The last pinion in a servo's gear train carries the highest tooth load. It runs on a fixed pin; heights are from its lower end.

- Pin: ground, 1.99 mm, hardened. Play on it shows directly at the output, so about 0.01 mm is wanted.
- Driven wheel: module 0.4, 30 teeth, shift -0.7, 20° pressure angle, at 8.4 mm centres, from 2.0 to 4.55. Tooth force at stall is 125 N.
- A steel wheel 1.75 thick is pressed round its lower end, with 0.02 mm of grip on the diameter, and brings the torque, about 0.3 N m.
- A shim lies under it. A bush above begins at 4.7, and 0.15 of end play is wanted.
- 260 rpm, greased; 20,000 a year.
- Bores this small cannot be honed after hardening, but pins come in 0.005 mm grades.

For 125 N I want hard teeth and a thick root. The centres give 12 teeth at module 0.4, and a shift of +0.7 matches the wheel. The root circle is 4.36 mm, which leaves 1.18 mm of steel outside the bore. The material is 16MnCr5, case-hardened on the working teeth.

The bore is 2.0 mm, reamed before hardening, as it cannot be honed later. Any small error is taken up by choosing the pin's grade, which keeps the play at 0.01 mm. The pin must be chosen after the steel wheel is pressed on, as its grip closes the bore by about 0.006 mm.

The body is 4.55 long, 0.15 short of the bush. Teeth are hobbed over the whole length, then turned down to 5.4 mm over the lowest 1.75, where they key the steel wheel. The 2.8 mm of full teeth above that covers the driven wheel's whole face. Both ends of the bore have 0.15 mm lead-ins.

The model, in CadQuery:

```python
"""Third pinion."""

import math
import cadquery as cq

LEAD_IN, FINE_LEAD_IN = 0.3, 0.15  # on the turned-down teeth, and at the ends of the bore
MESH_4 = (0.4, 12, 30, 0.7)
TOPPING = 0.1  # pinions are shifted out and topped, wheels are shifted in
PRESSURE_ANGLE, BACKLASH = 20, 0.01  # degrees, and mm taken off the thickness of each tooth


def pinion(mesh):
    return mesh[0], mesh[1], mesh[3]


def tip_d(gear):
    module, count, shift = gear
    return module * (count + 2 + 2 * shift) - (TOPPING if shift > 0 else 0)


def root_d(gear):
    module, count, shift = gear
    return module * (count - 2.5 + 2 * shift)


MIDDLE_BORE = 2
THIRD_L, THIRD_FACE, THIRD_SEAT_D = 4.55, 1.75, 5.4


def polar(r, angle):
    return r * math.cos(math.radians(angle)), r * math.sin(math.radians(angle))


def teeth(gear):
    """Involute outline with a tooth on +X."""
    module, count, shift = gear
    alpha = math.radians(PRESSURE_ANGLE)
    pitch = module * count / 2
    base, root, tip = pitch * math.cos(alpha), root_d(gear) / 2, tip_d(gear) / 2
    thick = module * (math.pi / 2 + 2 * shift * math.tan(alpha)) - BACKLASH

    def half(r):
        roll = math.acos(base / max(r, base))
        return math.degrees(thick / 2 / pitch + math.tan(alpha) - alpha - math.tan(roll) + roll)

    radii = [root + (tip - root) * k / 4 for k in range(5)]
    step, outline = 360 / count, cq.Workplane("XY")
    for k in range(count):
        mid = k * step
        rise = [polar(r, mid - half(r)) for r in radii]
        fall = [polar(r, mid + half(r)) for r in radii[::-1]]
        outline = (
            outline.spline(rise)
            .threePointArc(polar(tip, mid), fall[0])
            .spline(fall)
            .threePointArc(polar(root, mid + step / 2), polar(root, mid + step - half(root)))
        )
    return outline.close()


gear = pinion(MESH_4)
length = THIRD_L
seat_d = THIRD_SEAT_D
seat_l = THIRD_FACE
bore = MIDDLE_BORE

seat, tip = seat_d / 2, tip_d(gear)
turning = (
    cq.Workplane("XZ")
    .polyline([(seat - LEAD_IN, 0), (tip, 0), (tip, seat_l), (seat, seat_l), (seat, LEAD_IN)])
    .close()
    .revolve(360, (0, 0, 0), (0, 1, 0))
)

result = (
    teeth(gear)
    .extrude(length)
    .cut(turning)
    .faces(">Z")
    .workplane(origin=(0, 0, 0))
    .hole(bore)
    .faces("<Z or >Z")
    .edges("%CIRCLE")
    .edges(cq.selectors.RadiusNthSelector(0))
    .chamfer(FINE_LEAD_IN)
)
```
